The fixed half of an encoder's reading head carries a yoke that turns on an upright pin. Datum: pad level, middle of the rear face; x along the travel, y forward, z up; mm.

- Pad: M4 cap screws at x ±10, y 5, heads sunk.
- Pin: 5.97 × 23, at (0, 7.5), greased, not above the top face.
- Yoke lug: x ±4.5, z 5.5 to 18, from y 1.5 forward, with a 0.5 mm wave washer (20 N) on top.
- Yoke jaws: x ±14.5, back at y 12.5. The block stops their swing near 2°.
- M3 screws, keyed from behind: lock screw on the pin at z 3; 8 mm adjust screw at x 5.5, z 3, reaching y 12.5; the lug's own screw at x 0, z 12.
- Spring: 4.5 across, fitted length 4.5, on the jaw at x −11, z 16.4.
- Gauge thread: M2.5 in the top at (5.5, 9).
- Height: 26 at most. Clean air.
- 300 a year.

I mill the block from 6061, 30 × 12 × 24 mm, and anodise it with the pivot bore masked, so the coating doesn't eat the pin's 0.03 mm clearance.

The front face at y = 12 leaves the jaws 0.5 mm. Their ends, 14.5 mm out, meet it just under 2°, so the stop needs no extra piece.

A 13 × 13 mm pocket from the front takes lug and washer and leaves a 1.1 mm rear wall, with a 3.2 mm hole for the lug's screw and its key. The 6 mm bore is reamed in one pass through the metal above and below the pocket, which keeps the two lengths in line. It ends on a 1 mm floor that carries the pin, and a 1.5 mm vent lets air and grease out as the pin goes in.

The adjust screw's hole is plain for its first 4 mm and threaded for the remaining 8 mm. The spring sits in a blind hole with its floor at y = 8. The M4 heads sink into 8 mm counterbores, 4.5 mm deep.

The model, in CadQuery:

```python
"""Mount block."""

import cadquery as cq

EDGE = 0.2  # broken edges
BLOCK_L, BLOCK_W, BLOCK_H = 30, 12, 24
BOLT_PITCH, BOLT_Y, BOLT_D, BOLT_HEAD_D, BOLT_HEAD_H = 20, 5, 4.5, 8, 4.5  # for ISO 4762 M4
MOUTH = 0.4  # chamfer of the holes
PIVOT_Y = 7.5
PIVOT_D = 6
REAMED_Z = 1.5
BORE_END_D = 5.8
PIVOT_FOOT = 1
VENT_D = 1.5
SET_THREAD, SCREW_Z, ADJUST_X = 3, 3, 5.5  # lock and adjust screws, M3
ACCESS_D, ACCESS_DEPTH = 3.2, 4
GAUGE_HOLE, GAUGE_THREAD, GAUGE_TAP_DEPTH, GAUGE_DRILL_DEPTH = (5.5, 9), 2.5, 3, 4  # for a fitter's gauge
POCKET_L, POCKET_H, POCKET_R, POCKET_Y = 13, 13, 1.8, 1.1  # takes the yoke's lug
SPRING_X, SPRING_Z, SPRING_HOLE_D, SPRING_SEAT_Y = -11, 16.4, 4.7, 8  # it presses on the upper jaw
MID_Z = BLOCK_H / 2
PITCH = {2: 0.4, 2.5: 0.45, 3: 0.5}  # ISO coarse threads
BOLTS = [(side * BOLT_PITCH / 2, BOLT_Y) for side in (-1, 1)]


def tapped_hole(d, tapped, deep):
    """The room of a blind tapped hole under z = 0, with the drill's point."""
    core = (d - PITCH[d]) / 2
    profile = [(0, 0), (d / 2, 0), (d / 2, -tapped), (core, -tapped), (core, -deep), (0, -deep - 0.6 * core)]
    return cq.Workplane("XZ").polyline(profile).close().revolve(360, (0, 0, 0), (0, 1, 0))


def block_pocket():
    """The pocket that takes the lug."""
    return (
        cq.Workplane("XZ", origin=(0, POCKET_Y, MID_Z))
        .rect(POCKET_L, POCKET_H)
        .extrude(-BLOCK_W)
        .edges("|Y")
        .fillet(POCKET_R)
    )


top = cq.Workplane("XY", origin=(0, 0, BLOCK_H))
bottom = cq.Workplane(cq.Plane(origin=(0, 0, 0), xDir=(1, 0, 0), normal=(0, 0, -1)))  # its y runs along -Y
front = cq.Workplane("XZ")

block = (
    cq.Workplane("XY")
    .box(BLOCK_L, BLOCK_W, BLOCK_H, centered=(True, False, False))
    .cut(block_pocket())
)
block = (
    block.copyWorkplane(top)
    .pushPoints(BOLTS)
    .cboreHole(BOLT_D, BOLT_HEAD_D, BOLT_HEAD_H)
    .pushPoints([(0, PIVOT_Y)])
    .cskHole(PIVOT_D, PIVOT_D + 2 * EDGE, 90, BLOCK_H - REAMED_Z)
    .pushPoints([(0, PIVOT_Y)])
    .hole(BORE_END_D, BLOCK_H - PIVOT_FOOT)
    .cut(tapped_hole(GAUGE_THREAD, GAUGE_TAP_DEPTH, GAUGE_DRILL_DEPTH).translate((*GAUGE_HOLE, BLOCK_H)))
    .pushPoints([GAUGE_HOLE])
    .cskHole(GAUGE_THREAD, GAUGE_THREAD + 2 * EDGE, 90, GAUGE_TAP_DEPTH)
)
block = (
    block.copyWorkplane(bottom)
    .pushPoints([(x, -y) for x, y in BOLTS])
    .cskHole(BOLT_D, BOLT_D + 2 * MOUTH, 90, 1)
    .pushPoints([(0, -PIVOT_Y)])
    .cskHole(VENT_D, VENT_D + 2 * EDGE, 90, REAMED_Z)
)
block = (
    block.copyWorkplane(front)
    .pushPoints([(0, SCREW_Z)])
    .cskHole(SET_THREAD, SET_THREAD + 2 * MOUTH, 90, PIVOT_Y)
    .pushPoints([(ADJUST_X, SCREW_Z)])
    .cskHole(ACCESS_D, SET_THREAD + 2 * MOUTH, 90, ACCESS_DEPTH)
    .pushPoints([(ADJUST_X, SCREW_Z)])
    .hole(SET_THREAD, BLOCK_W)
    .pushPoints([(0, MID_Z)])
    .hole(ACCESS_D, POCKET_Y)
)
spring_hole = (
    cq.Workplane("XZ", origin=(SPRING_X, SPRING_SEAT_Y, SPRING_Z))
    .circle(SPRING_HOLE_D / 2)
    .extrude(-BLOCK_W)
)

result = block.cut(spring_hole)
```
